Please design the right arm of a small toy robot: a fixed stub that points forward, with its hand centred at x −31.8, y −20.3, z 57.6 mm. x runs from the robot's middle (right is negative), y from the wheel axle (front is negative), z from the floor.

Two body shells close on the arm at y = 0. Together they form a notch 3.8 high about z 57.6, from y −9.1 to 4.6. It opens inward at a flat seat, x −24.9, which runs on forward of the notch. Inside, room ends at x −20. The chest's outside lies near x −28.7.

Below is a drum of radius 26 about the axle (z 27), out to x −33, then a tyre of radius 27 from x −34.4. The head starts at z 63.

A child pulls the hand outward with 90 N or presses it down with 50 N. Dry rooms. 200,000 a year.

The outward pull decides the root. It acts 20 mm ahead of the axle, so the arm tries to lever itself out at the front.

A blade 3.6 mm thick fills the notch with 0.1 mm of play. Behind the seat, a flange of 5 × 6 mm holds the middle, and a toe reaches 2.2 mm forward past the blade. With the shoulder bearing on the chest at about y 5, the toe carries 90 × 25.3 / 15.1 = 150 N. Its section of 4 × 3.3 mm then sees about 20 MPa, which ABS bears. The cored bar just ahead of it sees more; that and the press of 50 N are to be tested.

The arm is injection moulded in ABS: a round bar of 8.6 mm with balls of 10 mm at shoulder and hand. Its inner side is flat at x −28.9, to lie along the chest, and its underside is stepped to clear the drum. A tapered slot from below cores the thick bar, so that it doesn't sink.

The part in build123d (millimetres):

```python
"""Right arm."""

import math
from build123d import *

DRAFT = 0.6  # ribs, bosses and bores
GAP = 0.2  # between mouldings that lie in each other
SIDES = (1, -1)
FRONT, REAR = -1, 1
Y = Vector(0, 1, 0)
Z = Vector(0, 0, 1)
ARM_Z, SHOULDER, HAND, BALL_R, ARM_R, ARM_FLAT = 57.6, (29.3, 2), (31.8, -20.3), 5, 4.3, 28.9
ARM_ROOT, ARM_ROOT_T, ARM_SEAT, ARM_FLANGE, ARM_TOE = {FRONT: 9, REAR: 4.5}, 3.6, 24.9, (1.6, 5, 6), (4, 2.2)
ARM_CORE = [(31.3, -0.5, 1.9), (32, -22.5, 3.2)]  # x, y, width
ARM_LEDGE = [(29.4, 56.3), (31.4, 56.3), (31.5, 53.7), (34, 53.2)]  # its underside clears the drum


def slope(degrees):
    return math.tan(math.radians(degrees))


def span(middle, size):
    return middle - size / 2, middle + size / 2


def slab(xs, ys, zs):
    return Solid.make_box(*(abs(b - a) for a, b in (xs, ys, zs)), Plane((min(xs), min(ys), min(zs))))


def post(at, way, d, length, draft=DRAFT):
    """A round post or hole that is d across at its start, and widens by the draft along way."""
    plane = Plane(at, z_dir=way)
    if not draft:
        return Solid.make_cylinder(d / 2, length, plane)
    return Solid.make_cone(d / 2, d / 2 + length * slope(draft), length, plane)


def oblong(us, vs, radius=0):
    (u0, u1), (v0, v1) = sorted(us), sorted(vs)
    face = Face(Wire.make_polygon([(u0, v0), (u1, v0), (u1, v1), (u0, v1)]))
    return face.fillet_2d(radius, face.vertices()) if radius else face


def along_z(face, start, end, draft=DRAFT):
    """The face, standing at start, drawn to end; it narrows by the draft."""
    way = Z * abs(end - start)
    solid = Solid.extrude_taper(face, way, draft) if draft else Solid.extrude(face, way)
    return (solid if end > start else solid.mirror(Plane.XY)).translate(Z * start)


def along_y(face, start, end, draft=DRAFT):
    """The same along y, for a face in x and z."""
    return along_z(face, -start, -end, draft).rotate(Axis.X, 90)


def arm_root(side, way, reach, more=0):
    """The blade by which an arm sits in the body, or its notch, on one side of the seam."""
    return along_y(oblong((side * (ARM_SEAT - 1), side * reach), span(ARM_Z, ARM_ROOT_T + more)), 0, way * (ARM_ROOT[way] + more / 2))


def arm_core(side, more=0):
    """The arm is cored out from below."""
    ends = [[(side * x + k * (wide + more) / 2, y + way * more / 2) for k in SIDES] for (x, y, wide), way in zip(ARM_CORE, (REAR, FRONT))]
    face = Face(Wire.make_polygon(ends[0] + ends[1][::-1]))
    return along_z(face.fillet_2d(0.9, face.vertices()), ARM_Z - 7, ARM_Z + 1.8 + more / 2)


side = -1

shoulder, hand = (Vector(side * x, y, ARM_Z) for x, y in (SHOULDER, HAND))
with BuildPart() as arm:
    with Locations(shoulder, hand):
        Sphere(BALL_R, rotation=(0, 0, 90 + side * 90))
    add(post(shoulder, hand - shoulder, 2 * ARM_R, (hand - shoulder).length, 0))
    # it lies close along the chest
    corners = [(ARM_FLAT, 10), (20, 10), (20, -19), (ARM_FLAT - 2.6, -19), (ARM_FLAT, -14.5)]
    flat = Face(Wire.make_polygon(corners if side > 0 else [(-x, y) for x, y in corners[::-1]]))
    add([along_z(flat, ARM_Z + k * 6, ARM_Z, 1) for k in SIDES], mode=Mode.SUBTRACT)
    ledge = Face(Wire.make_polygon([(side * x, -14, z) for x, z in [(ARM_FLAT, ARM_Z), *ARM_LEDGE, (34, 50), (20, 50), (20, ARM_Z)]]))
    add(Solid.extrude(ledge, Y * 24), mode=Mode.SUBTRACT)
    # its root: a blade, with a flange in the seam and a bar whose toe slides behind the chest's wall
    add([arm_root(side, way, ARM_FLAT + 1) for way in SIDES])
    (thick, long, high), (toe_t, toe_l), back = ARM_FLANGE, ARM_TOE, ARM_SEAT - GAP / 2
    add(slab((side * back, side * (back - thick)), span(0, long), span(ARM_Z, high)))
    back -= GAP * 0.75
    with BuildSketch(Plane.XY.offset(ARM_Z)) as bar:
        add(oblong((side * back, side * (back - toe_t)), (-ARM_ROOT[FRONT] - toe_l, 0)))
        add(oblong((side * back, side * (back + 2)), (-ARM_ROOT[FRONT], 0)))
        fillet(bar.vertices().sort_by_distance((side * back, -ARM_ROOT[FRONT]))[0], 0.4)
    extrude(amount=(ARM_ROOT_T - 0.3) / 2, dir=Z, both=True)
    add(arm_core(side), mode=Mode.SUBTRACT)

result = arm.part
```
